This floor pan carries every unit of a 1.3 kg robot vacuum cleaner in dusty homes; one wheel may be pressed up with 150 N, and 100,000 are needed yearly. From the floor below the middle (x right, y forward, z up, mm) it meets: a shell at z 26, with six screws at (±95.5,103), (±121,-72), (±62,-121), z 54; 60 mm wheels at (±118,-20), their units' feet at (±84.5,2.5), (±101.5,2.5), (±93,-92.7), z 27.4; brushes at (±86,74.5), feet at (±115.4,83.8), (±90.5,44), z 26.9; fan feet at (45,-66), (-41.5,-60), (-4,-97.5), z 31.2; and a main board on (±38,89), (±24.5,127), z 40.5. It also takes a 4 mm caster stem at (0,112), an 18.4 x 68 cell across y 60, a scraper lip round a 22 x 7.5 suction mouth at (0,6), with wings to (±37,28.3) and a clamp on (±29,5), (0,21), z 16, floor sensors at radius 139.5 (4°, 90°, 176°), a rear charge board, and a bumper sliding 4 mm on screws at (±40,129). Wheel guards stand on (±118,19.5), (±118,-59.5), z 23; the bumper's sprung levers turn on (±60,122), z 24.3, and their light gates are screwed down at (±61.7,91.4), z 16.6. A hatch under the cell is screwed on at (±44,60), z 11.9, and two 30 mm square hook pads for a mop cloth lie at (±52,-60).

One piece has to hold all these positions to each other, so I mould the pan in ABS with 1.8 mm walls and 1° draft. Its underside lies 8 mm above the floor.

Everything draws along z. Wheel openings, brush recesses, caster well and cell bay are sunk from below; bosses and ribs stand up inside. Only the charging, lamp and switch openings in the flat rear need a slide.

Screw bosses are 5.5 mm thick with 2.1 mm pilots, for one 2.6 mm screw. The charge board's two pilots are 6.5 mm deep, as the 7 mm of the other low bosses would leave only 0.4 mm of floor under them, which may not fill. So 0.9 mm is left, and the screw enters by 6.4 mm. The six shell posts are hollow, so the screws go in from below and the walls stay thin. Cups on top of them centre the shell's bosses.

A rib ties each wheel unit's two front feet to the wheel opening's wall, because the wheel overhangs its case and 150 N tries to twist it. Ten thin ribs on each side stand 2.5 mm above the joint and centre the shell. The bumper's tabs run in channels 5 mm deep.

The part in CadQuery (millimetres):

```python
"""Chassis."""

import math
import cadquery as cq

WALL, THIN, RIB = 1.8, 1.5, 1.1  # walls of the large and the small mouldings, and ribs
DRAFT, FINE = 1, 0.6  # draft of walls, and of ribs, bosses and bores
PLAY = 0.2  # between moulded faces that slide
SCREW_D, SCREW_L = 2.6, 8  # one tapping screw throughout
PILOT = 2.1
CLEAR = 2.9
BOSS = 5.5
FOOT_T = 2.6  # ears that carry a load; it leaves the screw two diameters of grip
LEAD_IN = 0.3
BOARD = 1.6
TOP, RIM_R, BODY_R = 70, 160, 154  # height, radius over bumper and rear rim, radius behind the bumper
FLAT_Y = -155  # the flattened rear
RIM_END = -11
FLOOR, SEAM, BILGE = 8, 26, 14  # underside, joint of chassis and shell, radius of the lower edge
DECK = FLOOR + WALL
RIM_POSTS, RIM_POST_TOP = ((95.5, 103), (121, -72), (62, -121)), 54  # right side
POST_BORE = 7  # hollow posts
FRONT_RIBS, REAR_RIBS = (22, 40, 64, 84), (-12, -24, -36, -48, -60, -72)  # ribs that centre the shell, degrees from +x
PAD_AT, PAD, PAD_SEAT = (52, -60), (30, 30, 2.5), FLOOR + 0.5  # hook pads for the mop cloth
GUIDE_X, GUIDE_Y, GUIDE_TOP = (65, 79), (-92, -36, -6, 32), 24  # guides of the leads
BUTTON_Y = 103
BUMPER_TRAVEL = 4
TAB_X, TAB_W, TAB_Y, CHANNEL_Z = 40, 14, 129, 13  # slotted tabs, their screws and the roof of their channels
SHELF_T = 2
RAIL_ANGLE, RAIL_W = 9.6, 60  # slots in the chassis's rim for the shelves in the bumper's ends, roofed by the shell
SLEEVE_D = 8
LEVER_AT, LEVER_Z, LEVER_T, NOSE_R = (60, 122), 23, 2.2, 3  # right lever
LEVER_HUB = 11
TAIL_R = 27
TAIL_ANGLE = -25
NOTCH_ANGLE, NOTCH_W, NOTCH_Z = 51.5, 22, 20  # where the nose leaves the chassis
SPRING_X = 17
SPRING_D = 5
SPRING_L = 16
GATE_BOARD_Z = 16.6
AXLE_Y = -20
WHEEL_R = 30
WHEEL_W = 16
TRACK = 236
CASE_X = 93
CASE_FRONT = 18.2
AXLE_MODULE = 0.7
PINION_TEETH = 12
AXLE_TEETH = 42
LAY_Y = -AXLE_MODULE * (PINION_TEETH + AXLE_TEETH) / 2
WORM_MID = 9.5
MOTOR_Y = LAY_Y - WORM_MID
CASE_REAR = MOTOR_Y - 40
CASE_FEET = ((8.5, CASE_FRONT + 4.3), (-8.5, CASE_FRONT + 4.3), (0, CASE_REAR - 4.3))
WHEEL_IN = TRACK / 2 - CASE_X - WHEEL_W / 2
WELL, WELL_TOP, GUARD_SCREW = (20, 65, 3), 23, 39.5  # wheel opening, its collar, the guard's screws from the axle
BRUSH_AT = (86, 74.5)
DOME_D = 43
DOME_Z = 15
NOSE_D = 12
BRUSH_TURN = -32
BRUSH_CASE_TOP = 29.5
BRUSH_FEET = ((20, 23.5), (20, -23.5))
BRUSH_PROP_X = 46  # rib under the motor's end, against the push that clicks the brush on
FAN_Y = -58
FAN_Z = 31.2
SCROLL_FEET = ((45, -8), (-41.5, -2), (-4, -39.5))
SLOT = (22, 7.5, 3)
SLOT_Y = 6
LIP_T = 1.2
LIP_HALF = 37
FLAP_AHEAD = 7.5
CLAMP_SCREWS, CLAMP_Z = ((-29, 5), (0, 21), (29, 5)), 16
CASTER_Y = 112
CASTER_WELL, CASTER_ROOF, SOCKET_TOP = 38, 26, 35
STEM_D = 4
CELL, CELL_Y, CELL_Z = (18.4, 68), 60, 20  # protected 18650, ahead of the bin, where it weighs on the caster
PLUG_BAY, PLUG_BAY_TOP = (-34.9, 17, CELL_Y, CELL_Y + 19.5), 27.5  # pocket beside it for its plug: from x to x, from y to y
CELL_PLUG, CELL_LEAD_X, CELL_LEAD_HOLE = (-3, CELL_Y + 15.5), -29.2, (10.4, 7, 0.5)  # where plug and socket meet; where their lead rises through the roof
HATCH = (100, 34, 4)
HATCH_Y = CELL_Y + 4.5
HATCH_SCREW_X = 44
HATCH_SEAT = 11.9
MAIN_Z = 40.5
MAIN_POSTS = ((38, 89), (24.5, 127))
MAIN_PEGS = ((66, 108),)
SENSOR_HOLES = 14.5
DROP_R, DROP_ANGLES, DROP_Z = 139.5, (176, 90, 4), 17.7
WINDOW = (13.6, 9, 2)
WINDOW_SEAT = 16.4
CHARGE_BOARD, CHARGE_Y, CHARGE_Z, CHARGE_HOLES = (60, 14, 2), -145.6, 15.4, 25.5
JACK_AT = (12, 3.6)
JACK_HOLE = 8.5
SWITCH_AT = (-12, -4.2)
LAMP_SLOT = (6, 2, 0.8)
SLIDE_SWITCH_MID = 2.2  # height of the body's middle above the board
SLIDE_SWITCH_TRAVEL = 2  # travel from one position to the next
DC_SOCKET_AXIS = 3.6  # the plug's axis above the board
SIDES = {"left": -1, "right": 1}


def both(points):
    """Places on the right side, with their twins on the left."""
    return [(side * x, y) for x, y in points for side in SIDES.values()]


def polar(r, angle):
    return r * math.cos(math.radians(angle)), r * math.sin(math.radians(angle))


def lean(height, draft=DRAFT):
    return height * math.tan(math.radians(draft))


def pose(x, y, turn=0):
    """A place in plan, turned about z."""
    return cq.Location(cq.Vector(x, y, 0), cq.Vector(0, 0, 1), turn)


def group(shapes):
    """Several shapes, to be joined or cut in one go."""
    return cq.Workplane("XY").newObject(shapes)


def oblong(width, length, corner=0, at=(0, 0), grow=0):
    outline = cq.Sketch().push([at]).rect(width + 2 * grow, length + 2 * grow).reset()
    if corner and corner + grow > 0.2:
        outline = outline.vertices().fillet(corner + grow).reset()
    return outline


def between(x0, x1, y0, y1, corner=0, grow=0):
    return oblong(abs(x1 - x0), abs(y1 - y0), corner, ((x0 + x1) / 2, (y0 + y1) / 2), grow)


def polygon(points, inset=0):
    """Corners (u, v) or (u, v, radius), anticlockwise. Sides move in by inset, but for one that lies on u = 0."""
    corners = []
    for before, here, after in zip(points[-1:] + points[:-1], points, points[1:] + points[:1]):
        a, b = ((cq.Vector(*q[:2]) - cq.Vector(*p[:2])).normalized() for p, q in ((before, here), (here, after)))
        da, db = (0 if p[0] == q[0] == 0 else inset for p, q in ((before, here), (here, after)))
        turn = a.x * b.y - a.y * b.x
        radius = here[2] - math.copysign(inset, turn) if len(here) > 2 else 0
        at = cq.Vector(*here[:2]) + (b * da - a * db) * (1 / turn)
        corners.append(((at.x, at.y), radius))
    outline = cq.Sketch().polygon([at for at, _ in corners + corners[:1]]).reset()
    for at, radius in corners:
        if radius > 0.2:
            outline = outline.vertices(cq.selectors.NearestToPointSelector((at[0], at[1], 0))).fillet(radius).reset()
    return outline


def turned(points, inset=0):
    """A solid of revolution about z from corners (r, z)."""
    return cq.Workplane("XZ").placeSketch(polygon(points, inset)).revolve(360, (0, 0, 0), (0, 1, 0)).val()


def prism(outline, z0, z1, draft=DRAFT):
    """The outline at z0, drawn up or down to z1 and narrowing by the draft."""
    solid = cq.Workplane("XY").placeSketch(outline).extrude(abs(z1 - z0), taper=draft)
    if z1 < z0:
        solid = solid.mirror("XY")
    return solid.translate((0, 0, z0)).val()


def peg(at, d, z0, z1, draft=FINE):
    """A round pin or hole of diameter d at z0, narrowing toward z1."""
    plane = cq.Plane(origin=(at[0], at[1], z0), xDir=(0.6, 0.8, 0), normal=(0, 0, z1 - z0))
    height = abs(z1 - z0)
    if not draft:
        return cq.Solid.makeCylinder(d / 2, height).moved(plane.location)
    return cq.Solid.makeCone(d / 2, d / 2 - lean(height, draft), height).moved(plane.location)


def boss(at, root, end, d=BOSS):
    """A boss of diameter d at its free end."""
    return peg(at, d, end, root, -FINE)


def pilot(at, mouth, floor):
    return peg(at, PILOT, mouth, floor, 0.5)


def bore(at, d, mouth, floor):
    """A straight hole with a lead-in at its mouth."""
    lead_in = peg(at, d + 2 * LEAD_IN, mouth, mouth + math.copysign(LEAD_IN, floor - mouth), 45)
    return peg(at, d, mouth, floor, 0).fuse(lead_in).clean()


def spots(place, points):
    """Where points of a unit lie in the body's plan."""
    return [(place * pose(*at)).toTuple()[0][:2] for at in points]


def wheel_place(side):
    return pose(side * CASE_X, AXLE_Y)


def brush_place(side):
    return pose(side * BRUSH_AT[0], BRUSH_AT[1], 90 + side * (BRUSH_TURN - 90))


def gate_place(side):
    """A bumper's light gate; its +x points to the lever's tail."""
    x, y = polar(TAIL_R, TAIL_ANGLE - 90)
    return pose(side * (LEVER_AT[0] + x), LEVER_AT[1] + y, 90 + side * (TAIL_ANGLE - 90))


def drop_place(angle):
    return pose(*polar(DROP_R, angle), angle - 90)


FAN_PLACE, CHARGE_PLACE = pose(0, FAN_Y), pose(0, CHARGE_Y)
SENSOR_SCREW, SENSOR_PEG = (SENSOR_HOLES, 0), (-SENSOR_HOLES, 0)
CHARGE_SCREWS = both([(CHARGE_HOLES, 2.5)])
GUARD_SCREWS = [(0, GUARD_SCREW), (0, -GUARD_SCREW)]
SPRING_SEAT = LEVER_AT[1] - NOSE_R - SPRING_L
LEVER_SEAT, LEVER_POST = LEVER_Z - LEVER_T / 2 - PLAY, LEVER_Z + LEVER_T / 2 + PLAY


def rear_part(inset, far):
    """Bounds the rear half, from the notch to the flat; it narrows from the seam toward the height far."""
    past = math.copysign(1, SEAM - far)
    return prism(between(-2 * RIM_R, 2 * RIM_R, FLAT_Y, RIM_END, grow=lean(1) - inset), SEAM + past, far)


def chassis_form(inset, top=SEAM + 5):
    """The chassis's outside, or a face that far within it."""
    bowl = lambda r: turned([(0, FLOOR), (r - lean(SEAM - FLOOR), FLOOR, BILGE), (r + lean(top - SEAM), top), (0, top)], inset)
    return cq.Workplane(obj=bowl(BODY_R)).union(group([bowl(RIM_R).intersect(rear_part(inset, 0))]))


def cell_bay(grow):
    bay = prism(oblong(CELL[1] + 2.4, CELL[0] + 1.6, 0, (0, CELL_Y), grow), FLOOR + grow / 2, CELL_Z + CELL[0] / 2 + grow)
    return cq.Workplane(obj=bay).faces(">Z").edges("|X").fillet(6 + grow).val()


def chassis_pockets(grow):
    """What is sunk into the underside, grown by that much."""
    foot = FLOOR + grow / 2
    thin = grow * THIN / WALL
    pockets = [peg(at, DOME_D + 2 * grow, foot, DOME_Z + grow, 3) for at in both([BRUSH_AT])]
    pockets += [peg((0, CASTER_Y), CASTER_WELL + 2 * grow, foot, CASTER_ROOF + grow, DRAFT)]
    pockets += [prism(oblong(*WELL, at, grow), foot, WELL_TOP) for at in both([(TRACK / 2, AXLE_Y)])]
    pockets += [peg(at, POST_BORE + 2 * thin, foot, RIM_POST_TOP - THIN + thin) for at in both(RIM_POSTS)]
    pockets += [peg(at, POST_BORE - 1.4 + 2 * thin, foot, MAIN_Z - 10 + thin) for at in both(MAIN_POSTS)]
    pockets += [cell_bay(grow), prism(between(*PLUG_BAY, 1, grow), foot, PLUG_BAY_TOP + grow), prism(oblong(*HATCH, (0, HATCH_Y), grow + PLAY), foot, FLOOR + THIN + grow)]
    pockets += [prism(oblong(HATCH[0], 10, 3, (0, CELL_Y), grow - 0.5), foot, HATCH_SEAT + grow)]
    pockets += [prism(oblong(*PAD[:2], 2, at, grow + 0.5), foot, PAD_SEAT + grow) for at in both([PAD_AT])]
    return pockets


def tab_channels(grow):
    rear = TAB_Y - SLEEVE_D / 2 - BUMPER_TRAVEL - 4
    return [prism(between(x - TAB_W / 2, x + TAB_W / 2, rear, RIM_R + 5, 1.5, grow + 0.7), FLOOR + grow / 2, CHANNEL_Z + grow) for x in (-TAB_X, TAB_X)]


def rim_notches():
    """For the levers' noses and the bumper's shelves."""
    return [prism(oblong(12, width, 0, (BODY_R, 0)), SEAM + 1, floor, 5).moved(pose(0, 0, 90 + side * (angle - 90)))
            for angle, width, floor in ((NOTCH_ANGLE, NOTCH_W, NOTCH_Z), (RAIL_ANGLE, RAIL_W, SEAM - SHELF_T - PLAY)) for side in SIDES.values()]


def service_holes():
    """In the flat: for the charging plug, the charging lamps, and a fingernail at the master switch, which lies flush."""
    top, inside, outside = CHARGE_Z + BOARD, FLAT_Y + WALL + 0.4, FLAT_Y - 2
    slots = oblong(SLIDE_SWITCH_TRAVEL + 7, 5, 1.5, (SWITCH_AT[0], top + SLIDE_SWITCH_MID)), oblong(*LAMP_SLOT, (0, top + 0.5))
    jack = cq.Solid.makeCylinder(JACK_HOLE / 2, inside - outside, cq.Vector(JACK_AT[0], inside, top + DC_SOCKET_AXIS), cq.Vector(0, -1, 0))
    return [jack] + [prism(slot, -inside, -outside, 0).rotate(cq.Vector(0, 0, 0), cq.Vector(1, 0, 0), 90) for slot in slots]


def vee(half):
    """Where the scraper's front face lies, that far from the middle."""
    return half, SLOT_Y - SLOT[1] / 2 + half - SLOT[0] / 2


def lip_plan(grow=0):
    """The scraper's wings, with all that lies between them up to the flap's front."""
    (x0, y0), (x1, y1), slant = vee(SLOT[0] / 2), vee(LIP_HALF), LIP_T / math.sqrt(2)
    right = [(x0 + lean(LIP_T, 22.5), y0 - LIP_T), (x1 + slant, y1 - slant), (x1, y1), vee(x0 + FLAP_AHEAD + LIP_T)]
    return polygon(right + [(-x, y) for x, y in reversed(right)], -grow)


def chassis_bosses():
    """Screw bosses that stand on the floor: place and height."""
    bosses = [(at, CLAMP_Z) for at in CLAMP_SCREWS] + [(at, FAN_Z) for at in spots(FAN_PLACE, SCROLL_FEET)]
    bosses += [(at, CHARGE_Z) for at in spots(CHARGE_PLACE, CHARGE_SCREWS)]
    for side in SIDES.values():
        bosses += [(at, WHEEL_R - FOOT_T) for at in spots(wheel_place(side), CASE_FEET)]
        bosses += [(at, WELL_TOP) for at in spots(pose(side * TRACK / 2, AXLE_Y), GUARD_SCREWS)]
        bosses += [(at, BRUSH_CASE_TOP - FOOT_T) for at in spots(brush_place(side), BRUSH_FEET)]
        bosses += [(at, GATE_BOARD_Z) for at in spots(gate_place(side), [SENSOR_SCREW])]
        bosses += [((side * LEVER_AT[0], LEVER_AT[1]), LEVER_POST)]
    return bosses + [(spots(drop_place(angle), [SENSOR_SCREW])[0], DROP_Z) for angle in DROP_ANGLES]


root, inside = FLOOR + WALL / 2, chassis_form(WALL / 2, TOP).val()
bosses = chassis_bosses()
pegs = [(spots(gate_place(side), [SENSOR_PEG])[0], GATE_BOARD_Z) for side in SIDES.values()] + [(spots(drop_place(angle), [SENSOR_PEG])[0], DROP_Z) for angle in DROP_ANGLES]
pegs += [(at, MAIN_Z) for at in both(MAIN_PEGS)]
from_below = [(at, CHANNEL_Z) for at in both([(TAB_X, TAB_Y)])] + [(at, HATCH_SEAT) for at in both([(HATCH_SCREW_X, CELL_Y)])]

chassis = (
    chassis_form(0, SEAM)
    .cut(chassis_form(WALL))
    .union(group(chassis_pockets(WALL)))
    .union(group([channel.intersect(inside) for channel in tab_channels(WALL)]))
    .union(group([boss(at, root, top).intersect(inside) for at, top in bosses]))
    .union(group([boss(at, seat + 1, seat + SCREW_L) for at, seat in from_below]))
    .union(group([boss(at, MAIN_Z - 9, MAIN_Z) for at in both(MAIN_POSTS)]))
    .union(group([peg(at, BOSS + 3.1, RIM_POST_TOP - 0.5, RIM_POST_TOP + THIN) for at in both(RIM_POSTS)]))  # cups for the shell's bosses
    .union(group([boss(at, root, top, 3.6).intersect(inside) for at, top in pegs]))
    .union(group([peg(at, SCREW_D, top, top + BOARD + 0.6, 2) for at, top in pegs]))
    .union(group([boss((0, CASTER_Y), CASTER_ROOF + 1, SOCKET_TOP, STEM_D + 3.6)]))
    .union(group([prism(oblong(10, THIN, 0, (0, BUTTON_Y - 2)), CASTER_ROOF + 1, MAIN_Z, FINE)]))  # props the board under the button
    .union(group([prism(oblong(1.3, 14, 0, (BRUSH_PROP_X, 0)), root, DOME_Z + WALL, FINE).moved(brush_place(side)) for side in SIDES.values()]))
)

# tie the wheel units' front bosses to the wells
ties = [(side, between(-side * CASE_FEET[0][0], side * (WHEEL_IN - 2.6), CASE_FEET[0][1] - 0.65, CASE_FEET[0][1] + 0.65)) for side in SIDES.values()]
chassis = (
    chassis
    .union(group([prism(tie, root, WHEEL_R - SCREW_L - 0.5, FINE).moved(wheel_place(side)) for side, tie in ties]))
    .union(group([prism(oblong(1.3, 8, 0, at), root, CHARGE_Z + BOARD, FINE).intersect(inside) for at in both([(CHARGE_BOARD[0] / 2 + PLAY + 0.65, CHARGE_Y)])]))  # guide the charge board
    .union(group([prism(oblong(*WINDOW, grow=THIN), root, WINDOW_SEAT).moved(drop_place(angle)).intersect(inside) for angle in DROP_ANGLES]))
)

for x, y in both([LEVER_AT]):  # the levers' seats, and cradles for their springs
    chassis = chassis.union(group([prism(oblong(*size, 0, (x, y)), root, LEVER_SEAT, FINE) for size in ((LEVER_HUB, 1.3), (1.3, LEVER_HUB))]))
    x += math.copysign(SPRING_X, x)
    chassis = (
        chassis
        .union(group([prism(between(x - SPRING_D / 2, x + SPRING_D / 2, SPRING_SEAT, SPRING_SEAT + 4, 0, 1.7), root, LEVER_Z + SPRING_D / 2)]))
        .cut(group([prism(between(x - SPRING_D / 2 - PLAY, x + SPRING_D / 2 + PLAY, SPRING_SEAT, SPRING_SEAT + 8), LEVER_Z + SPRING_D / 2, DECK, FINE)]))
        .union(group([prism(between(x - 0.6, x + 0.6, SPRING_SEAT - 0.5, SPRING_SEAT + 5), root, LEVER_Z - SPRING_D / 2 - 0.1, FINE)]))
    )

for wall, angles in ((BODY_R, FRONT_RIBS), (RIM_R, REAR_RIBS)):
    turns = [pose(0, 0, 90 + side * (angle - 90)) for angle in angles for side in SIDES.values()]
    rib = prism(between(wall - 6, wall, -0.65, 0.65), root, SEAM, FINE)
    tongue = prism(between(wall - 5.5, wall - WALL - 0.1, -0.47, 0.47), SEAM, SEAM + 2.5, FINE)
    chassis = chassis.union(group([rib.moved(turn).intersect(inside) for turn in turns]))
    chassis = chassis.union(group([tongue.moved(turn) for turn in turns]))

chassis = (
    chassis
    .union(group([prism(oblong(1.3, 6, 0, at), root, GUIDE_TOP, FINE) for at in both([(x, y) for x in GUIDE_X for y in GUIDE_Y])]))
    .union(group([prism(oblong(RIB + 0.1, GUIDE_Y[-1] - GUIDE_Y[0], 0, (x, (GUIDE_Y[0] + GUIDE_Y[-1]) / 2)), root, DECK + 3, FINE) for x, _ in both([(x, 0) for x in GUIDE_X])]))
    .cut(group(chassis_pockets(0) + tab_channels(0) + rim_notches() + service_holes()))
    .cut(group([pilot(at, top, max(top - 20, FLOOR + 0.9, DECK + (1.5 if math.hypot(*at) > BODY_R - BILGE else -0.2) if top > DROP_Z else top - 7)) for at, top in bosses]))  # 0.9 of floor or more stays under them, so that it fills
    .cut(group([pilot(at, seat + SCREW_L, seat) for at, seat in from_below] + [pilot(at, MAIN_Z, MAIN_Z - 10) for at in both(MAIN_POSTS)]))
    .cut(group([peg(at, BOSS + 2 * PLAY + 0.3, RIM_POST_TOP + THIN, RIM_POST_TOP, 6) for at in both(RIM_POSTS)]))
    .cut(group([peg(at, CLEAR, RIM_POST_TOP - THIN, RIM_POST_TOP, 0) for at in both(RIM_POSTS)]))
    .cut(group([bore(at, NOSE_D + PLAY, DOME_Z + WALL, DOME_Z) for at in both([BRUSH_AT])]))
    .cut(group([bore((0, CASTER_Y), STEM_D + PLAY, CASTER_ROOF, SOCKET_TOP)]))
    .cut(group([prism(oblong(*WINDOW, grow=0.15), WINDOW_SEAT, FLOOR, FINE).moved(drop_place(angle)) for angle in DROP_ANGLES]))
    .cut(group([prism(lip_plan(0.15), FLOOR, DECK, 0)]))
    .cut(group([prism(oblong(*CELL_LEAD_HOLE, (CELL_LEAD_X, CELL_PLUG[1])), CELL_Z, FAN_Z, 0)]))  # passes the cell's lead with its plug
)

result = chassis
```
